- Half of a hand-turned sleeve that locks a drone's folding arm. Two halves close round a 30 mm tube, on which the sleeve slides when open.
- Datum: the sleeve's mouth when locked, on the tube's axis.
- It screws over a fixed part, the cradle, with an external thread: 47.6 mm over its crests, two starts, 8 mm lead, grooves about 1.1 mm deep. The thread ends 20 mm past the mouth.
- From 24 to 36 mm past the mouth, that part and the tube's socket form a shared cone, of 22.6 mm radius at its start and narrowing by 5 degrees a side. The sleeve must wedge the two together there.
- The socket, 40 mm across, ends at 51 mm. Leave 3 mm of further travel for wear.
- The locked joint bears 40 N m of bending. It must not loosen by itself.
- Mud, spray, wet gloves.
- 24,000 halves a year.

A full threaded sleeve would need an unscrewing core. Split along its axis, it comes straight out of the mould, so I mould two equal shells in PA6-GF30. Two thread starts make this possible: after half a turn the thread repeats.

Each shell carries four ridges of 0.3 turn, clear of the split. The inner cone has the neighbour's 5 degrees; its slope of 0.087 is less than nylon's friction, so it stays tight. The end wall begins at 54 mm, 3 mm past the socket, and guides the tube in a 30.3 mm bore.

The shell is 58 mm long and 27 mm in radius, with 3 mm of wall over the thread. Lugs reach out to 33 mm, for grip and for the screws: two clear holes on one side and two pilot holes on the other, so that a pair takes four screws. Pockets core the lugs, and shallow rings help wet gloves.

The part in CadQuery (millimetres):

```python
"""Sleeve shell. Its mouth is at x = 0; CONE_FROM, CONE_TO and SOCKET_TO count from the hinge's pivot, 20 mm behind the mouth."""

from math import radians, tan
import cadquery as cq

THREAD_D = 48
THREAD_PITCH = 4
THREAD_LEAD, THREAD_DEPTH = 2 * THREAD_PITCH, 1.1  # two starts, so that both shells of a sleeve are alike
CONE_FROM, CONE_TO, CONE_R, CONE_ANGLE = 44, 56, 22.6, 5  # the sleeve wedges socket and cradle together on this self-locking cone
TAKE_UP = 3  # the travel that a locked sleeve has left for scatter and wear
SOCKET_TO = 71
SOCKET_R = 20
TUBE_D = 30
SLEEVE_L, SLEEVE_R, SLEEVE_END, SLEEVE_LUG, SLEEVE_LUG_H, SLEEVE_SEAT = 58, 27, 4, 33, 6.5, 4.5
SLEEVE_SCREWS, SLEEVE_RIDGES = [(9, 29.4), (37, 29.4)], range(5, 18, THREAD_PITCH)
SLEEVE_LOCKED = SOCKET_TO + TAKE_UP + SLEEVE_END - SLEEVE_L


def turned(profile):
    """A body of revolution about x from (radius, place along the axis)."""
    return cq.Workplane("ZX").polyline(profile).close().revolve(360, (0, 0, 0), (0, 1, 0))


def drafted(x0, x1, y0, y1, height, angle, radius=0):
    """A block that has its full size at z = 0 and leans in above it."""

    def section(by):
        sketch = cq.Sketch().rect(x1 - x0 - 2 * by, y1 - y0 - 2 * by)
        return sketch.vertices().fillet(radius - by) if radius else sketch

    top = section(height * tan(radians(angle))).moved(cq.Location(cq.Vector(0, 0, height)))
    return (
        cq.Workplane("XY", origin=((x0 + x1) / 2, (y0 + y1) / 2, 0))
        .placeSketch(section(0), top)
        .loft(ruled=True)
    )


def on_cone(x):
    """The point of the lock's cone at x, as (radius, x)."""
    return CONE_R - (x - CONE_FROM) * tan(radians(CONE_ANGLE)), x


def lock_thread(x, turns):
    """Part of a turn of the sleeve's ridge, which passes the top at x."""
    start = 0.75 - turns / 2
    z, wall, crest = x + (start - 0.75) * THREAD_LEAD, THREAD_D / 2 + 0.3, THREAD_D / 2 - THREAD_DEPTH
    foot, tip = 1.2, 0.35
    ridge = (
        cq.Workplane("XZ")
        .polyline([(wall, 0), (wall, 2 * foot), (crest, foot + tip), (crest, foot - tip)])
        .close()
        .sweep(cq.Wire.makeHelix(THREAD_LEAD, turns * THREAD_LEAD, wall), isFrenet=True)
    )
    plane = cq.Plane(origin=(z - foot, 0, 0), xDir=(0, -1, 0), normal=(1, 0, 0))
    turn = cq.Location(cq.Vector(0, 0, 0), cq.Vector(0, 0, 1), 360 * start)
    return cq.Workplane(obj=ridge.val().moved(plane.location * turn))


def sleeve_bore():
    r, floor, guide = THREAD_D / 2, SLEEVE_L - SLEEVE_END, TUBE_D / 2 + 0.15
    cone = [(radius, x - SLEEVE_LOCKED) for radius, x in (on_cone(CONE_FROM + 1), on_cone(CONE_TO + 1))]
    start, end = cone[0][1], cone[1][1]
    relief = drafted(start - 4, floor - 2, 0.2 - r, r - 0.2, 8, angle=12)
    return relief.union(
        turned([(0, 0), (r + 1.5, 0), (r, 1), (r, start - 2), *cone, (CONE_R, end + 1), (CONE_R, floor - 1), (SOCKET_R - 1, floor),
                (guide, floor + 0.4), (guide, SLEEVE_L), (0, SLEEVE_L)])
    )


r, lug_to = SLEEVE_R, 46
rings = [point for x in range(10, 42, 6) for point in ((r, x - 1.5), (r - 0.3, x), (r, x + 1.5))]
upper_half = cq.Workplane("XY").box(4 * SLEEVE_L, 4 * r, 2 * r, centered=(True, True, False))
shell = (
    turned([(0, 0), (r - 2, 0), (r, 0.8), *rings, (r, SLEEVE_L - 4), (r - 1, SLEEVE_L - 2), (r - 3, SLEEVE_L - 1), (TUBE_D / 2, SLEEVE_L),
            (0, SLEEVE_L)])
    .intersect(upper_half)
    .union(drafted(1.5, lug_to, -SLEEVE_LUG, SLEEVE_LUG, SLEEVE_LUG_H, angle=3, radius=3))
    .cut(sleeve_bore())
)

for x0, x1 in ((3.4, 6), (12, 34), (40, 43.6)):
    for y in (-28.4, 28.4):
        shell = shell.cut(drafted(x0, x1, y - 2, y + 2, 4, angle=2, radius=1))

for x in SLEEVE_RIDGES:
    shell = shell.union(lock_thread(x, 0.3))

for x, y in SLEEVE_SCREWS:
    clearance = cq.Workplane("XY").center(x, y).circle(2.5 / 2).extrude(SLEEVE_LUG_H)
    seat = cq.Workplane(obj=cq.Solid.makeCone(4.6 / 2, 5 / 2, 8, cq.Vector(x, y, SLEEVE_SEAT), cq.Vector(0, 0, 1)))
    pilot = cq.Workplane("XY").center(x, -y).circle(1.8 / 2).extrude(SLEEVE_LUG_H)
    shell = shell.cut(clearance).cut(seat).cut(pilot)

result = shell
```
